Inside a vacuum oven chamber, 305 mm square with 4 mm corner radii and 457 mm deep, a lift-out rack has to hold two shelves, each with a 10 kg tray, and carry heat to them from side walls at up to 235 °C, mostly by radiation. From the chamber's mouth and floor, its four shelf runners have 3.1 mm holes at 61.5, 161.5, 261.5 and 361.5 mm, 83 and 203 mm up; two anti-tip posts have theirs at 385 mm, 219 and 233 mm up; the shelves, 268 mm wide at the rear, must stop at 408 mm. Two floor cleats, 3 mm high, end 19.5 mm behind the mouth and hold the rack when a shelf is drawn, and three 8 mm ports in one side wall, centred at 422 mm, must stay open wherever the rack slides. Yearly need: 600.

In vacuum the rack is the path for heat, so it is a wide aluminium channel: 2 mm 5052, laser cut, folded and anodised, since bare aluminium takes up little radiation. Its sides are 240 mm high and stand 1 mm from the walls.

That gap leaves no room for rivet heads. The 20 holes are therefore countersunk from outside to 5.6 mm. The outside fold radius of 5 mm clears the chamber's 4 mm corners.

At the rear each side turns in by 28 mm. These flanges catch 10.5 mm of the shelf at each edge and stop it.

The floor runs on as a tail, 44 mm past the sides. It meets the chamber's back after 3 mm of travel, when the sides have reached 413 mm. The ports begin at 418 mm. Without the tail, a rack pushed home would cover ports. The front edge sits 0.5 mm behind the cleats, and the rack is lifted over them.

The model, in OpenSCAD:

```openscad
/*
Shelf rack. Runners and posts are riveted on after anodising. The rivets' heads lie flush, so that the sides stay close to the heated walls.
The origin is the middle of the rack's front edge, on the chamber's floor and 20 mm behind its mouth; x points to the rear, z up.
*/

$fn = 96;

BORE = 305;
RACK_X = 20;
RACK_L = 390;
RACK_W = 303;
RACK_H = 240;
RACK_T = 2;
RACK_R = 3;
RACK_STOP = 28;
RACK_STOP_Z = 20;
RACK_TAIL = 44;
RACK_TAIL_W = 280;
RACK_TAIL_R = 10;
RACK_POST_X = 365;
RACK_POST_L = 88;
RACK_LIFT = 5;
RACK_POST_Z = BORE - RACK_LIFT - RACK_POST_L / 2;
RUNNER_X = RACK_X + 4;
RUNNER_L = 375;
RUNNER_H = 16;
RUNNER_T = 1.5;
SHELF_ZS = [-90, 30];
RUNNER_FIN = 12;
RUNNER_ZS = [for (z = SHELF_ZS) BORE / 2 + z + RUNNER_H / 2 - RUNNER_T];  // over the rack's underside
RIVET_HOLE = 3.1;
RIVET_HEAD = 5.6;
RUNNER_RIVETS = [for (k = [-1.5, -0.5, 0.5, 1.5]) [k * 100, (RUNNER_H + RUNNER_FIN) / 2]];
RACK_POST_RIVETS = [for (down = [7, 21]) [RACK_H - RACK_POST_Z - down, 0]];
RACK_RIVETS = [
    for (z = RUNNER_ZS, p = RUNNER_RIVETS) [RUNNER_X - RACK_X + RUNNER_L / 2 + p[0], z + p[1]],
    for (p = RACK_POST_RIVETS) [RACK_POST_X, RACK_POST_Z + p[0]]
];
eps = 0.01;

// Rectangle from the origin, rounded at the origin's corner only.
module round_corner(w, h, r) {
    translate([r, r]) circle(r);
    translate([r, 0]) square([w - r, h]);
    translate([0, r]) square([w, h - r]);
}

// Section of a sheet with one square fold of inside radius r; its outside corner lies at the origin.
module folded(w, h, t, r) {
    difference() {
        round_corner(w, h, r + t);
        translate([t, t]) round_corner(w, h, r);
    }
}

// Section of a U, sized outside: its web lies at y = 0, its legs end at h.
module trough(w, h, t, r) {
    for (side = [0, 1])
        mirror([side, 0])
            translate([-w / 2, 0])
                folded(w / 2, h, t, r);
}

module stop() {
    translate([RACK_L, -RACK_W / 2, RACK_STOP_Z])
        linear_extrude(RACK_H - RACK_STOP_Z)
            mirror([1, 0])
                folded(RACK_STOP, RACK_STOP, RACK_T, RACK_R);
}

// Stands on the chamber's floor and lifts out. Its anodised sides take up the walls' radiation; its rear flanges stop the shelves.
// The tail meets the chamber's back before a side can cover the ports.
module rack_sheet() {
    fold = RACK_R + RACK_T;
    rotate([90, 0, 90])
        linear_extrude(RACK_L - fold - RACK_T)
            trough(RACK_W, RACK_H, RACK_T, RACK_R);
    stop();
    mirror([0, 1, 0]) stop();
    translate([RACK_L, 0, 0])
        linear_extrude(RACK_T)
            offset(r = RACK_TAIL_R)
                square([2 * (RACK_TAIL - RACK_TAIL_R), RACK_TAIL_W - 2 * RACK_TAIL_R], center = true);
}

// Hole with a 90 degree countersink, down from the origin.
module rivet_hole() {
    sink = (RIVET_HEAD - RIVET_HOLE) / 2;
    translate([0, 0, -RACK_T - eps])
        cylinder(h = RACK_T + 2 * eps, d = RIVET_HOLE);
    translate([0, 0, -sink])
        cylinder(h = sink + eps, r1 = RIVET_HOLE / 2, r2 = RIVET_HEAD / 2 + eps);
}

difference() {
    rack_sheet();
    for (s = [-1, 1], p = RACK_RIVETS)
        translate([p[0], s * RACK_W / 2, p[1]])
            rotate([-90 * s, 0, 0])
                rivet_hole();
}
```
